In our pipetting robot a beam is bolted between two posts, level with their tops, and an arm reaches forward from it. When the pipettes press into tips, the reaction tips the posts backward. The stay ties a post's top to the hood's side wall, which is stiff fore and aft.

Take the middle of the post's top as datum. The top is 50 mm wide and 40 mm deep, with two M4 threads 14 mm to either side of the middle. The wall, 1 mm steel sheet, has its inner face 69 mm outboard. The hood is lowered from above over the finished gantry, and the post may then stand 1 mm too far forward or back.

Load: 120 N acts 512 mm in front of the posts, whose tops are 480 mm above their base. The nearer post takes 76%, so 120 x 512 / 480 x 0.76 = 97 N, fore or aft. Each machine has a left and a right stay, which makes 600 a year.

A flat strip is stiffest in its own plane, and the load here is horizontal, so the stay is an angle with one leg lying on the post. It is laser-cut from 1.5 mm DC01 steel, bent once, welded to the steel hood and powder coated with it.

The lying leg is 94 mm long and covers the post's full width. It is 36 mm wide. Taken as a lever from the wall, it sees 97 x 69 = 6,700 N mm; over 1.5 x 36² / 6 = 324 mm³ that is 21 MPa, and the leg bends about 0.01 mm. The other leg stands 40 mm up the wall.

Because the leg lies on top of the post, the hood can come straight down and the screws go in from above. Their slots are 7 x 4.5 mm, long way fore and aft, so an M4 screw has 1.5 mm each way for a post that stands out of place. The shape is symmetrical and fits both sides.

CAD program (FreeCAD, mm):

```python
"""Stay.

The origin is on the wall's inner face, level with the post's top;
x points outboard, and the middle of the post's top is at x = -69.
"""

import math

import FreeCAD as App
import Part
from FreeCAD import Vector

HALF = 430
SKIN = 1.5
HOOD_T = 1
BEAM_HALF = 335
POST = (50, 40)
POST_X = BEAM_HALF + POST[0] / 2
POST_BOLTS = (-14, 14)
WIDTH = 36
HEIGHT = 40


def slot(length, width, x, height):
    """Slot cutter along y, centred on x, from z = 0 up."""
    r = width / 2
    c = length / 2 - r
    outline = Part.Wire([
        Part.LineSegment(Vector(x + r, -c, 0), Vector(x + r, c, 0)).toShape(),
        Part.Arc(Vector(x + r, c, 0), Vector(x, c + r, 0), Vector(x - r, c, 0)).toShape(),
        Part.LineSegment(Vector(x - r, c, 0), Vector(x - r, -c, 0)).toShape(),
        Part.Arc(Vector(x - r, -c, 0), Vector(x, -c - r, 0), Vector(x + r, -c, 0)).toShape(),
    ])
    return Part.Face(outline).extrude(Vector(0, 0, height))


reach = HALF - HOOD_T - POST_X

# Bent sheet: the inside radius is one thickness
y = -WIDTH / 2
left = -reach - POST[0] / 2
outer = 2 * SKIN
mid = math.sqrt(0.5)

a = Vector(left, y, 0)
b = Vector(-outer, y, 0)
c = Vector(0, y, outer)
d = Vector(0, y, HEIGHT)
e = Vector(-SKIN, y, HEIGHT)
f = Vector(-SKIN, y, outer)
g = Vector(-outer, y, SKIN)
h = Vector(left, y, SKIN)
outer_mid = Vector(-outer + outer * mid, y, outer - outer * mid)
inner_mid = Vector(-outer + SKIN * mid, y, outer - SKIN * mid)

section = Part.Wire([
    Part.LineSegment(a, b).toShape(),
    Part.Arc(b, outer_mid, c).toShape(),
    Part.LineSegment(c, d).toShape(),
    Part.LineSegment(d, e).toShape(),
    Part.LineSegment(e, f).toShape(),
    Part.Arc(f, inner_mid, g).toShape(),
    Part.LineSegment(g, h).toShape(),
    Part.LineSegment(h, a).toShape(),
])
stay = Part.Face(section).extrude(Vector(0, WIDTH, 0))

for u in POST_BOLTS:
    stay = stay.cut(slot(7, 4.5, u - reach, SKIN))

result = stay
Part.show(result)
```
